A geared motor turns a table that carries 500 kg. Design the small gear on its shaft.

- Mating gear: 100 teeth, module 2, 20 degrees, 14 mm wide, hardened. The axes are 120 mm apart and vertical.
- Datum: the mating gear's top face. The shaft comes from above; its shoulder is 1 mm above the datum, and a fixed plate 3 mm above it.
- Shaft: 14 mm, reaching 27.5 mm below its shoulder, with a 5 x 5 x 20 key and an M5 thread in its end.
- A base plate lies 46 mm below the datum.
- Torque at the table: 70 N m rated, 150 peak, both ways; table speed 10 rpm.
- Grease lubrication under a guard.

The centre distance sets the teeth: 2 x 120 / 2 - 100 = 20. The ratio is 5, so the peak here is 30 N m, or 1,500 N at the 20 mm pitch radius. Over 14 mm of face that gives about 1,500 / (14 x 2 x 0.32) = 167 MPa at the root. Each tooth meets the gear five times per table turn, so I use 42CrMo4 with induction-hardened teeth.

The toothed part is 16 mm wide and overlaps the gear by 1 mm on both sides, so a small height error costs no contact. A 28 mm hub below adds 12 mm, which gives the 20 mm key its full length.

The whole is 28 mm long, half a millimetre more than the shaft. A washer and end screw therefore pull it against the shoulder rather than bottoming on the shaft. The blank is turned and bored, the teeth hobbed and the keyway broached. Teeth are 0.1 mm thin for backlash.

The model, in FreeCAD:

```python
"""Pinion. z points up from the underside of the toothed part; the datum, the mating gear's top face, is at z = 15."""

import math
import FreeCAD as App
import Part
from FreeCAD import Vector

MODULE = 2
PINION_TEETH = 20
BACKLASH = 0.1
PINION_T = 16
PINION_HUB = (28, 12)
PINION_BORE = 14
LEAD_IN = 0.5


def turned(*points):
    """Half a section about z, from (diameter, z)."""
    corners = [Vector(d / 2, 0, z) for d, z in points]
    return Part.Face(Part.makePolygon(corners + corners[:1]))


def teeth(count):
    """Involute teeth of 20 degrees, the first on +x."""
    pitch = MODULE * count / 2
    base, tip, root = pitch * math.cos(math.radians(20)), pitch + MODULE, pitch - 1.25 * MODULE

    def involute(r):
        a = math.acos(min(base / r, 1))
        return math.tan(a) - a

    def half(r):
        return (math.pi * MODULE / 2 - BACKLASH) / (2 * pitch) + involute(pitch) - involute(r)

    def at(r, side, k):
        angle = 2 * math.pi * k / count + side * half(r)
        return Vector(r * math.cos(angle), r * math.sin(angle), 0)

    low, edges = max(base, root), []
    mid = (low + tip) / 2
    for k in range(count):
        if low > root:
            edges.append(Part.makeLine(at(root, -1, k), at(low, -1, k)))
        edges.append(Part.Arc(at(low, -1, k), at(mid, -1, k), at(tip, -1, k)).toShape())
        edges.append(Part.makeLine(at(tip, -1, k), at(tip, 1, k)))
        edges.append(Part.Arc(at(tip, 1, k), at(mid, 1, k), at(low, 1, k)).toShape())
        if low > root:
            edges.append(Part.makeLine(at(low, 1, k), at(root, 1, k)))
        edges.append(Part.makeLine(at(root, 1, k), at(root, -1, k + 1)))
    return Part.Face(Part.Wire(edges))


pinion = teeth(PINION_TEETH).extrude(Vector(0, 0, PINION_T))
hub = Part.makeCylinder(PINION_HUB[0] / 2, PINION_HUB[1], Vector(0, 0, -PINION_HUB[1]))
pinion = pinion.fuse(hub).removeSplitter()

bore = turned((0, -PINION_HUB[1]), (PINION_BORE, -PINION_HUB[1]), (PINION_BORE, PINION_T - LEAD_IN), (PINION_BORE + 1, PINION_T), (0, PINION_T))
pinion = pinion.cut(bore.revolve(Vector(0, 0, 0), Vector(0, 0, 1), 360))

keyway = Part.makeBox(PINION_BORE / 2 + 2.3, 5, 4 * PINION_T, Vector(0, -2.5, -2 * PINION_T))  # DIN 6885 keyway
pinion = pinion.cut(keyway)

result = pinion
Part.show(result)
```
